Inside each boom of our drone a square carbon tube carries the loads, and a thin plastic shell only smooths the air. Near the front motor, the shell needs a support that stands on the tube.

Take the boom's axis as datum, in mm. At this place the shell's inside is an oval: 29 to each side, 22.5 up, 19.8 down. The tube is 20 by 20, with its centre 4 below the axis.

The motor's controller sits behind this support, on top of the tube. It is 22 wide and reaches from 7 to 18 above the axis. For repair it must slide forward past the support, with fingers guiding it. Its three motor leads and the motor's cooling air take the same way.

The shell's weight at 3.3 g is only about 2 N here. We need 300 a year.

Almost nothing loads this part, but a lot has to get past it. So I start with the opening and keep only what holds the shell.

The part is a 1.5 mm sheet of phenolic laminate, laser-cut to the shell's oval with a small glue gap. The tube sits in a 20.2 square seat. Above it a notch up to 44 wide starts 3 above the axis, so the top of the tube stands free and the controller can slide along it.

Two horns, 2.5 wide, follow the upper shell over the notch and support it there. Their tips stop 28 apart. The controller is 22 wide, so it passes between them with 3 mm on each side, and air and leads have the rest.

The lower half stays nearly whole and carries the glue line to the tube. It has one 5 mm hole on each side of the seat.

CAD program (OpenSCAD, mm):

```openscad
// Front boom former.

$fn = 96;

PLATE = 1.5;
BOND = 0.15;
TUBE_PLAY = 0.2;
BOX_RADIUS = 2.5;
BOOM_WALL = 0.45;
// place along the boom, half width, height above and depth below the seam
BOOM = [
    [106, 4, 4, 4], [110, 12, 9.5, 8.5], [118, 21.5, 15, 12.5], [135, 32, 20.5, 16],
    [170, 39, 23, 18], [215, 31, 23, 20], [262, 22, 22, 22], [418, 22, 22, 22],
    [445, 22.5, 27, 22], [482, 24, 38, 22], [560, 24, 38, 22], [735, 23, 36, 22],
    [785, 22, 24, 22], [815, 22, 22, 22], [940, 22, 22, 22], [985, 31, 23, 22],
    [1027, 39, 24, 23], [1070, 31, 22, 22], [1115, 20, 19, 19], [1150, 18, 18, 18],
    [1200, 18, 18, 18]
];
SPINE = 20;
SPINE_Z = -4;
FORMER_Y = 222;
FULL = 0.552;  // fullness of the boom's curves
STEPS = 64;    // facets in a quarter of the outline

// width and floor of the notch for fingers, controller and air
notch_width = 44;
notch_floor = 3;
notch_height = 30;
notch_radius = 3;
// size and place of the holes beside the spine
hole_d = 5;
hole_x = 15.5;
// two horns follow the upper shell over the notch: their width, and the gap between their tips
horn = 2.5;
gap = 28;

function gradient(n, j) = (BOOM[n + 1][j] - BOOM[n][j]) / (BOOM[n + 1][0] - BOOM[n][0]);

function slope(i, j) =
    let (p = gradient(max(i - 1, 0), j), q = gradient(min(i, len(BOOM) - 2), j))
    p * q > 0 ? 2 * p * q / (p + q) : 0;

// The size in column j at a place, on a curve through the rows that never overshoots them.
function faired(at, j) =
    let (
        k = max([for (i = [0 : len(BOOM) - 2]) if (BOOM[i][0] <= at) i]),
        h = BOOM[k + 1][0] - BOOM[k][0],
        t = (at - BOOM[k][0]) / h
    )
    (1 + 2 * t) * pow(1 - t, 2) * BOOM[k][j]
    + t * pow(1 - t, 2) * h * slope(k, j)
    + t * t * (3 - 2 * t) * BOOM[k + 1][j]
    + t * t * (t - 1) * h * slope(k + 1, j);

// What is left of a size that changes along a shell, inside its wall.
function within(at, j, wall) =
    min([for (a = [-80 : 5 : 80]) faired(at + wall * sin(a), j) - wall * cos(a)]);

function boom_curve(at, up, wall) =
    let (width = within(at, 1, wall), height = within(at, up > 0 ? 2 : 3, wall))
    [
        [width, 0],
        [width - 0.012 * height, up * FULL * height],
        [FULL * width, up * height],
        [0, up * height]
    ];

function bezier(p, t) =
    pow(1 - t, 3) * p[0] + 3 * t * pow(1 - t, 2) * p[1]
    + 3 * t * t * (1 - t) * p[2] + pow(t, 3) * p[3];

function flipped(p) = [-p[0], p[1]];

module outline(depth) {
    // the boom narrows towards the far face of the plate
    at = FORMER_Y + PLATE;
    wall = BOOM_WALL + BOND + depth;
    upper = boom_curve(at, 1, wall);
    lower = boom_curve(at, -1, wall);
    polygon(concat(
        [for (i = [0 : STEPS - 1]) bezier(upper, i / STEPS)],
        [for (i = [0 : STEPS - 1]) flipped(bezier(upper, 1 - i / STEPS))],
        [for (i = [0 : STEPS - 1]) flipped(bezier(lower, i / STEPS))],
        [for (i = [0 : STEPS - 1]) bezier(lower, 1 - i / STEPS)]
    ));
}

module slot(width, length, radius, y = 0) {
    translate([0, y])
        offset(r = radius)
            square([width - 2 * radius, length - 2 * radius], center = true);
}

module spine_seat() {
    slot(SPINE + TUBE_PLAY, SPINE + TUBE_PLAY, BOX_RADIUS, SPINE_Z);
}

module notch(width) {
    slot(width, notch_height, notch_radius, notch_floor + notch_height / 2);
}

linear_extrude(height = PLATE)
    difference() {
        outline(0);
        spine_seat();
        intersection() {
            notch(notch_width);
            outline(horn);
        }
        notch(gap);
        for (s = [1, -1])
            translate([s * hole_x, SPINE_Z])
                circle(d = hole_d);
    }
```
